- Sets the length of a harness strap on a prosthetic arm. The wearer changes it by hand; under load it must not slip.
- Strap: polyester webbing, 25 mm wide, 1 mm thick. It enters at one end, and its free end comes back out at the same end.
- The other end hangs in a sewn loop of the same webbing, with an inside radius of 1.6 mm.
- Worst pull 220 N, when the whole arm hangs on one strap.
- Worn under a shirt against the back and shoulder: thin, flat, no moving pieces, no sharp edges.
- Sweat and frequent washing.
- Three to an arm, 600 a year.

With no moving pieces allowed, the webbing must lock itself. A flat plate with four bars does that: the strap goes over the fourth bar, under the third, round the second and back outside itself, so the pull pinches the free end on the fourth. The first bar takes the sewn loop. Holding without slip is to be tested on wet webbing.

Bars are 2.5 mm wide at 6 mm pitch. The 3.5 mm slots pass two layers of webbing with room to pull them through by hand, and are 26 mm wide for the 25 mm strap. The plate is 20.5 × 31 mm.

At 1.5 mm thick, the first bar has a section modulus of 1.56 mm³. With 220 N spread over 26 mm and its ends held, it bends by 220 × 26 / 12 = 477 N mm, or 305 MPa. Soft 304 would stay bent, so I take hard-rolled 301.

Laser cutting gives the whole shape. Tumbling takes off the edges that would cut webbing and skin.

CAD program (FreeCAD, mm):

```python
"""Adjuster."""

import FreeCAD as App
import Part
from FreeCAD import Vector

SLOT_W = 26
ADJUSTER_T, ADJUSTER_BAR, ADJUSTER_PITCH, ADJUSTER_W = 1.5, 2.5, 6, 31
bars = 4
bar = ADJUSTER_BAR
pitch = ADJUSTER_PITCH
width = ADJUSTER_W
slot = SLOT_W
thick = ADJUSTER_T


def rounded_box(x, z, length, depth, height, radius):
    """Box centred on (x, 0), standing on z, with rounded upright edges."""
    box = Part.makeBox(length, depth, height, Vector(x - length / 2, -depth / 2, z))
    upright = [e for e in box.Edges if abs(e.Vertexes[0].Z - e.Vertexes[1].Z) > 1e-6]
    return box.makeFillet(radius, upright)


plate = rounded_box(0, 0, (bars - 1) * pitch + bar, width, thick, 2.2)
for i in range(bars - 1):
    x = (i - (bars - 2) / 2) * pitch
    plate = plate.cut(rounded_box(x, -1, pitch - bar, slot, thick + 2, 0.8))

result = plate
Part.show(result)
```
